Lower half of a case for a Raspberry Pi 5. Datum: middle of the front edge, underside; x right, y back, z up, mm.
- Sits in a tray pocket 70.8 x 99.8. The tray is open below for air around y 40.
- Board: underside at z 4.5, M2.5 screws at x 3 ±24.5, y 12.5 and 70.5.
- Right side: USB-C at y 20.2, micro-HDMI at y 34.8 and 48.2, all at z 7.7. Plug mouldings must enter: 12 x 6.4 at USB-C, up to 11 x 6.5 at micro-HDMI.
- Memory card: front, x 3, under the board; pulled by finger.
- Light guide, 10 x 3.4, through the front at x 19, z 7.5.
- Flat cable, 11.5 wide, leaves left at y 69.5, z 16.
- Upper half meets it at z 20 ahead of y 74 and z 6 behind y 84. It has four hooks, 8 wide, at y 14 and 50, with 0.7 barbs at z 14, and comes off by hand.
- One yearly.

Most of the shape is access, so I start with a plain tub, 70 x 99 mm with 1.8 mm walls, and open it where something passes.

Four posts hold the board at 4.5 mm and take brass inserts, because M2.5 threads in plastic wear out. USB-C gets 13 x 7.4 mm. The micro-HDMI openings are 12 x 7.5 mm, which still leaves 1.4 mm of wall between them. A notch 18 mm wide in front and floor lets a finger reach the card from below; the tray's floor covers it, so the case is lifted out of its pocket first. Seven slots in the floor admit air, and a gap in the left wall passes the flat cable.

The wall drops from 20 to 6 mm toward the rear along the joint with the upper half. Hook pockets are sunk 0.9 mm into the inner walls, so the barbs catch without showing outside.

Sintered PA12 needs no support in all these openings and stands repeated snapping.

The model, in FreeCAD:

```python
"""Case base."""

import FreeCAD as App
import Part
from FreeCAD import Vector

SIDES = (-1, 1)
HOOK_W = 8
BARB = 0.7
INSERT_L = 4
RIBBON_END = 11.5
CASE_W = 70
CASE_L = 99
CASE_R = 6
CASE_T = 1.8
CASE_SPLIT = (20, 6)
CASE_STEP_Y = (74, 84)
CASE_HOOKS_Y = (14, 50)
VENT_Y, VENT_L = 40, 36  # air inlet in the floor of the case
PI_AT, PI_SIZE, PI_Z = (3, 9), (56, 85, 1.6), 4.5  # Raspberry Pi 5; x of its middle, y of its front edge
PI_HOLES = [(PI_AT[0] + s * 24.5, PI_AT[1] + y) for s in SIDES for y in (3.5, 61.5)]
PI_TOP = PI_Z + PI_SIZE[2]
USB_C_Y = 20.2
MICRO_HDMI_Y = (34.8, 48.2)
CSI_Y = (57.5, 63.7)
LAMP_AT, LAMP_SIZE, RIBBON_Z = (19, 7.5), (10, 3.4), 16
X, Z = Vector(1, 0, 0), Vector(0, 0, 1)


def span(half, middle=0):
    return middle - half, middle + half


def block(x, y, z):
    """A box between the given limits."""
    return Part.makeBox(abs(x[1] - x[0]), abs(y[1] - y[0]), abs(z[1] - z[0]), Vector(min(x), min(y), min(z)))


def rounded_block(x, y, z, radius, axis):
    """A box between the given limits, with its edges along the axis rounded."""
    box = block(x, y, z)
    return box.makeFillet(radius, [e for e in box.Edges if abs(e.Curve.Direction.dot(axis)) > 0.9])


def case_split():
    """The side view of all that lies under the joint between base and frame."""
    (high, low), (a, b) = CASE_SPLIT, CASE_STEP_Y
    x = -CASE_W
    outline = Part.makePolygon([
        Vector(x, b, low), Vector(x, CASE_L + 1, low), Vector(x, CASE_L + 1, -1),
        Vector(x, -1, -1), Vector(x, -1, high), Vector(x, a, high),
    ])
    step = Part.BezierCurve()
    step.setPoles([Vector(x, a, high), Vector(x, b - 2, high), Vector(x, a + 2, low), Vector(x, b, low)])
    return Part.Face(Part.Wire(outline.Edges + [step.toShape()]))


def lamp_slot():
    x, z = LAMP_AT
    r = (LAMP_SIZE[1] + 0.2) / 2
    left, right = span((LAMP_SIZE[0] + 0.2) / 2 - r, x)
    wire = Part.Wire([
        Part.LineSegment(Vector(left, 0, z - r), Vector(right, 0, z - r)).toShape(),
        Part.Arc(Vector(right, 0, z - r), Vector(right + r, 0, z), Vector(right, 0, z + r)).toShape(),
        Part.LineSegment(Vector(right, 0, z + r), Vector(left, 0, z + r)).toShape(),
        Part.Arc(Vector(left, 0, z + r), Vector(left - r, 0, z), Vector(left, 0, z - r)).toShape(),
    ])
    return Part.Face(wire).extrude(Vector(0, CASE_T, 0))


inner = CASE_W / 2 - CASE_T
base = rounded_block(span(CASE_W / 2), (0, CASE_L), (0, CASE_SPLIT[0] + 1), CASE_R, Z)
base = base.makeChamfer(0.8, [e for e in base.Edges if e.CenterOfMass.z < 0.01])
base = base.cut(rounded_block(
    span(inner), (CASE_T, CASE_L - CASE_T), (CASE_T, CASE_T + CASE_SPLIT[0]), CASE_R - CASE_T, Z))
base = base.common(case_split().extrude(Vector(2 * CASE_W, 0, 0)))

base = base.fuse([Part.makeCylinder(3.1, PI_Z - 1, Vector(x, y, 1)) for x, y in PI_HOLES]).removeSplitter()
for x, y in PI_HOLES:
    base = base.cut(Part.makeCylinder(1.75, INSERT_L, Vector(x, y, PI_Z - INSERT_L)))  # heat-set insert
    base = base.cut(Part.makeCylinder(1.4, PI_Z, Vector(x, y, 0)))

# power and video
wall = (inner, CASE_W / 2)
cuts = [rounded_block(wall, span(13 / 2, USB_C_Y), span(7.4 / 2, PI_TOP + 1.6), 2.4, X)]
for y in MICRO_HDMI_Y:
    cuts.append(rounded_block(wall, span(12 / 2, y), span(7.5 / 2, PI_TOP + 1.6), 2, X))  # room for a type D plug's moulding
cuts.append(block(span(9, PI_AT[0]), (0, PI_AT[1] + 1), (0, PI_Z + 0.3)))  # a finger reaches the memory card from below
cuts.append(lamp_slot())
cuts.append(block(
    (-CASE_W / 2, -inner),
    span(RIBBON_END / 2 + 1, CSI_Y[1] + RIBBON_END / 2),
    (RIBBON_Z - 1.2, CASE_SPLIT[0]),
))  # the left cable's way
for s in SIDES:
    for y in CASE_HOOKS_Y:
        cuts.append(block((s * inner, s * (inner + BARB + 0.2)), span(HOOK_W / 2 + 0.3, y), (12.3, 15.3)))
for i in range(7):
    cuts.append(block(span(1.6 / 2, 5 * (i - 3)), span(VENT_L / 2, VENT_Y), (0, CASE_T)))

result = base.cut(cuts).removeSplitter()
Part.show(result)
```
